In a robot's forearm, one shaft has to carry torque from a spur gear at the elbow to a bevel gear at the wrist, while a second shaft runs inside it. Positions are from the web in the spur gear on which this part's rear end butts.

- Spur gear: bore 24.98 mm, from 0 to 18. Bearing 6805 (bore 25): 18 to 25. Seal lip for 25 mm: 26 to 33.
- Bevel gear: bore 24.98 mm, from 847 to 874, where its web stands. Its hub runs in a bearing at 876 to 883.
- From 35 to 67 the part passes through a 28 mm bore that turns separately.
- The inner shaft is 15.875 mm thick and turns at up to 1,950 rpm. A guide ring 18.3 mm across, at 431 to 441, supports it in this part.
- Peak torque 19 N m, both ways; speed up to 1,710 rpm.
- 1,200 a year.

Torque hardly matters here: 19 N m gives about 8 MPa of shear. Whirling over a span of 858 mm does, so I want a large diameter that still passes the 28 mm bore. Stock of 25.4 mm does, with 1.3 mm clear all round. The bore of 18.6 mm lets the guide ring run with 0.3 mm of play. Tube and inner shaft together then whirl at over 4,000 rpm, more than twice their speed.

The body stays at stock size. 42CrMo4 is sawn to 874 mm, and only the two ends are ground, to 25.006 mm, for the gears, the bearing and the seal.

Each gear is keyed. The wall is thin, so I use flat keys, 5 x 3 mm, in seats 1.9 mm deep. That leaves 1.3 mm of wall under them, the weakest spot of the part. Small chamfers of 0.3 mm lead the gears on.

The seal's lip needs a track of at least 45 HRC, and this steel comes at about 30, so the lip would wear a groove and let grease past. Before grinding, the rear end is therefore induction-hardened to 55 HRC from 25 to 35 mm, about 1 mm deep in the wall of 3.2 mm. That stays 9 mm clear of the keyseat. The seal also goes on over the rear keyseat, whose edges would cut its lip. So it is fitted before the key, over a thin sleeve that covers the first 20 mm of the tube and tapers to 22 mm behind its end. The sleeve is then drawn off to the rear.

The part in FreeCAD (millimetres):

```python
"""Drive tube. It lies along z, and its rear end, from which the brief measures, is at z = 106."""

import FreeCAD as App
import Part
from FreeCAD import Vector

FOREARM = 1025
BEARING_FIT = 0.006  # k5, on a shaft that carries ball bearings
KEY = {12: (4, 1.5), 19: (6, 2.5), 24: (8, 3), 25: (5, 1.1), 35: (10, 3)}  # by shaft: width, height above it; DIN 6885, but for the tube's smaller key at 25
LOW_KEY = {25: 3}  # height of the flat key that the tube's wall can take


def steps(start, *lands):
    """Solid bar along (diameter, end) lands, from the height start upward."""
    cylinders = []
    for d, end in lands:
        cylinders.append(Part.makeCylinder(d / 2, end - start, Vector(0, 0, start)))
        start = end
    return cylinders[0].multiFuse(cylinders[1:]).removeSplitter()


def slot(length, width, x, middle):
    """Face with round ends, lengthwise along z, at the given x."""
    r = width / 2
    low, high = middle - length / 2 + r, middle + length / 2 - r
    a, b = Vector(x, -r, low), Vector(x, -r, high)
    c, d = Vector(x, r, high), Vector(x, r, low)
    return Part.Face(Part.Wire([
        Part.LineSegment(a, b).toShape(),
        Part.Arc(b, Vector(x, 0, high + r), c).toShape(),
        Part.LineSegment(c, d).toShape(),
        Part.Arc(d, Vector(x, 0, low - r), a).toShape(),
    ]))


def keyseat(shaft, middle, length):
    width, high = KEY[shaft]
    floor = shaft / 2 + high - LOW_KEY.get(shaft, width)
    return slot(length, width, floor, middle).extrude(Vector(width, 0, 0))


TUBE_START = 106

SHAFT_LEAD = 0.3
# The seal's track, from z = 131 to 141, is induction-hardened to 55 HRC before the ends are ground
bar = 25.4
bore = 18.6
seat = 25
rear = (TUBE_START, 145)  # ground ends
front = (FOREARM - 75, FOREARM - 45)
keyseats = [(seat, 115, 14), (seat, FOREARM - 58, 14)]

piece = steps(rear[0], (seat + BEARING_FIT, rear[1]), (bar, front[0]), (seat + BEARING_FIT, front[1]))
ends = [e for e in piece.Edges if min(abs(e.CenterOfMass.z - z) for z in (rear[0], front[1])) < 1e-4]
piece = piece.makeChamfer(SHAFT_LEAD, ends)
piece = piece.cut(Part.makeCylinder(bore / 2, front[1] - rear[0] + 2, Vector(0, 0, rear[0] - 1)))
for key in keyseats:
    piece = piece.cut(keyseat(*key))

result = piece
Part.show(result)
```
